Inside a pool robot's dirt cartridge, a frame has to hold four bought packs of pleated cloth, each 57.4 x 109 mm and 6.1 mm deep, to be potted in. The dirty water comes from inside the cartridge and flows outward through the cloth, at 6 kPa, or up to 14 kPa once it is blocked.

The frame drops from above into a tub, 245 mm long and 115.5 mm high inside, where upright grooves leave 8.2 mm for its thickness. Behind it the tub's wall has a window with a border of about 8 mm below; at both ends the border is 8 mm wide at the top and widens to 12.5 mm at the window's foot; the cartridge's cap closes the top 12 mm. The frame must seal on that border by the flow alone. The tub's inside corners have a 1 mm radius. Owners pull the frame out and hose it down. There are four in a robot: 80,000 a year.

Since the flow pushes outward, each pack should lean on something at its outer face. The panel is 8 mm thick, with four bays open to the inside and 6.4 mm deep; behind each a ledge 1.6 mm thick overlaps the pack by about 2.5 mm at its sides and 4 mm at its ends. The water presses pack on ledge and panel on border, so no gasket is needed.

The panel measures 244.6 x 115.1 mm, which leaves 0.4 mm in the tub each way. Its outer edges are bevelled by 0.7 mm, so it clears the round corners and lies flat on the border.

Three bars of full depth stand between the bays. When blocked, one bar carries 14 kPa on a strip of 60 mm, or 0.85 N/mm over 105 mm. With its ledges it sees about 30 MPa, which ABS stands, though not with a wide margin. The core forms all four bays from the inner face, so the mould needs no slides.

The model, in build123d:

```python
"""Filter panel. A rim and three bars of full depth, with a ledge behind each pack of pleats; z runs outward."""

import math
from build123d import *

WALL = 2.5
DRAFT = 1
FINE_DRAFT = 0.6
CARTRIDGE_L = 245
CARTRIDGE_H = 118
PANEL_T = 8
PANEL_RIM = 3
PANEL_LEDGE = 1.6
PANEL_BAYS = 4
PANEL_BEVEL = 0.7  # clears the cartridge's round corners
PANEL_L, PANEL_H = CARTRIDGE_L - 0.4, CARTRIDGE_H - WALL - 0.4
BAY_PITCH, BAY_H = (PANEL_L - PANEL_RIM) / PANEL_BAYS, PANEL_H - 2 * PANEL_RIM


def lean(length, angle=DRAFT):
    return abs(length) * math.tan(math.radians(angle))


def pad(at, w, h, length, r=0, draft=FINE_DRAFT, mode=Mode.ADD):
    """A block w x h on a plane (or at a point, lying flat) that narrows by its draft along its length."""
    plane, less = at if isinstance(at, Plane) else Plane(at, (1, 0, 0), (0, 0, 1)), lean(length, draft)
    with BuildSketch(plane) as root:
        RectangleRounded(w, h, r) if r else Rectangle(w, h)
    with BuildSketch(plane.offset(length)) as tip:
        RectangleRounded(w - 2 * less, h - 2 * less, max(r - less, 0.2)) if r else Rectangle(w - 2 * less, h - 2 * less)
    add(Solid.make_loft([root.sketch.wire(), tip.sketch.wire()], ruled=True), mode=mode)


def level(edges, z):
    """The edges that lie flat at that height."""
    return edges.filter_by(lambda e: all(abs((e @ share).Z - z) < 0.01 for share in (0, 0.5, 1)))


def panel_bays():
    return [((k - (PANEL_BAYS - 1) / 2) * BAY_PITCH, 0) for k in range(PANEL_BAYS)]


with BuildPart() as panel:
    pad((0, 0, 0), PANEL_L, PANEL_H, PANEL_T, 1)
    chamfer(level(panel.edges(), PANEL_T), PANEL_BEVEL)
    with Locations(*panel_bays()):
        pad((0, 0, 0), BAY_PITCH - PANEL_RIM + 0.25, BAY_H + 0.25, PANEL_T - PANEL_LEDGE, mode=Mode.SUBTRACT)
        pad((0, 0, PANEL_T), BAY_PITCH - PANEL_RIM - 5, BAY_H - 8, -PANEL_LEDGE, 2, mode=Mode.SUBTRACT)

result = panel.part
```
